After the rollers are fed into a crossed roller bearing, their radial entry hole in the inner ring must be closed so that the raceway runs on across it. Measured as radii from the bearing's axis, the 8 mm hole runs from the ring's bore at 32.1 mm, with a 45° countersink that ends at 32.8, to the ring's outer land at 42.3; the raceway is a 90° vee with its apex at 38.6 and a 1 mm wide relief groove to 38.4. A 3 mm dowel hole crosses at 35.2, parallel to the axis, a flexing tube works inside the bore, and two rollers together can press on the vee across the hole with 5.2 kN; 5,000 are needed a year.

The closing piece is itself raceway, so it takes bearing steel, 100Cr6, turned, milled, hardened and ground. Its vee is finished with the ring's, with the plug pinned in place, so that no step is left for the rollers.

The shank has 0.005 mm of play in the hole. A conical head, 8.6 mm across, stops in the countersink when the plug is pushed in. It lies 0.1 mm outside the bore and stays clear of the tube. The nose ends at 42.1 mm, 0.2 mm short of the land.

Rollers push the plug toward the bore, away from its stop, so the dowel takes that load: 5.2 kN × cos 45° = 3.7 kN, or 3,700/(2 × 7.07) = 262 MPa in double shear. A slot, 1.5 mm wide and 0.6 mm deep, lies across the head in line with the raceway. A blade in it turns the vee true while the dowel goes in.

The model, in CadQuery:

```python
"""Loading plug. Closes the loading hole. Its nose is a part of the inner raceway, and is ground with it, pinned in its own ring.

The origin is the middle of the head's face, 32.2 from the bearing's axis; x points outward to the nose, and z lies parallel to that axis.
"""

import math
import cadquery as cq

EDGE = 0.3
RACE_D = 85
ROLLER_D = 5.5
VEE = ROLLER_D / math.sqrt(2)  # no play: the rollers are graded for a light preload
RELIEF_W, RELIEF_PAST = 1, 0.2  # grease and grinding groove at the root of each vee
PLUG_D = 8
PLUG_PLAY = 0.005
PLUG_FROM, PLUG_TO = 32.2, 42.1  # its ends, from the bearing's axis
COUNTERSINK_TO = 32.8  # the loading hole's countersink leads the rollers in, and stops the plug's head
PLUG_HEAD_D, PLUG_HEAD_GAP = 8.6, 0.05  # the pin draws the head this far off its stop
PLUG_SLOT_W, PLUG_SLOT_H = 1.5, 0.6  # in line with the raceway: a blade holds and clocks the plug by it
PIN_D = 3
PIN_R = 35.2


def vee(side, land_d, z):
    """A raceway's section from land to land, rising: side is 1 in the outer ring and -1 in the inner ring."""
    mouth = VEE - abs(land_d - RACE_D) / 2
    neck, floor = RACE_D / 2 + side * (VEE - RELIEF_W / 2), RACE_D / 2 + side * (VEE + RELIEF_PAST)
    lower = [(land_d / 2, -mouth), (neck, -RELIEF_W / 2), (floor, -RELIEF_W / 2)]
    return [(r, z + h) for r, h in lower] + [(r, z - h) for r, h in lower[::-1]]


def plug_outline():
    """Half the plug's length section as (x, radius), from its head to its nose."""
    shank, head, neck, length = (PLUG_D - PLUG_PLAY) / 2, PLUG_HEAD_D / 2, COUNTERSINK_TO - PLUG_HEAD_GAP - PLUG_FROM, PLUG_TO - PLUG_FROM
    return [(0, head), (neck - (head - shank), head), (neck, shank), (length - EDGE, shank), (length, shank - EDGE)]


plug = (
    cq.Workplane("XY")
    .polyline([(0, 0), (PLUG_TO - PLUG_FROM, 0), *plug_outline()[::-1]])
    .close()
    .revolve(360, (0, 0), (1, 0))
)
slot = cq.Workplane("XY").box(PLUG_SLOT_H, PLUG_HEAD_D, PLUG_SLOT_W, centered=(False, True, True))
raceway = (
    cq.Workplane("XZ")
    .polyline([(r - PLUG_FROM, z) for r, z in vee(-1, RACE_D, 0)])
    .close()
    .revolve(360, (-PLUG_FROM, 0), (-PLUG_FROM, 1))
)
pin_hole = (
    cq.Workplane("XY")
    .center(PIN_R - PLUG_FROM, 0)
    .circle(PIN_D / 2)
    .extrude(PLUG_HEAD_D, both=True)
)

result = plug.cut(slot).cut(raceway).cut(pin_hole)
```
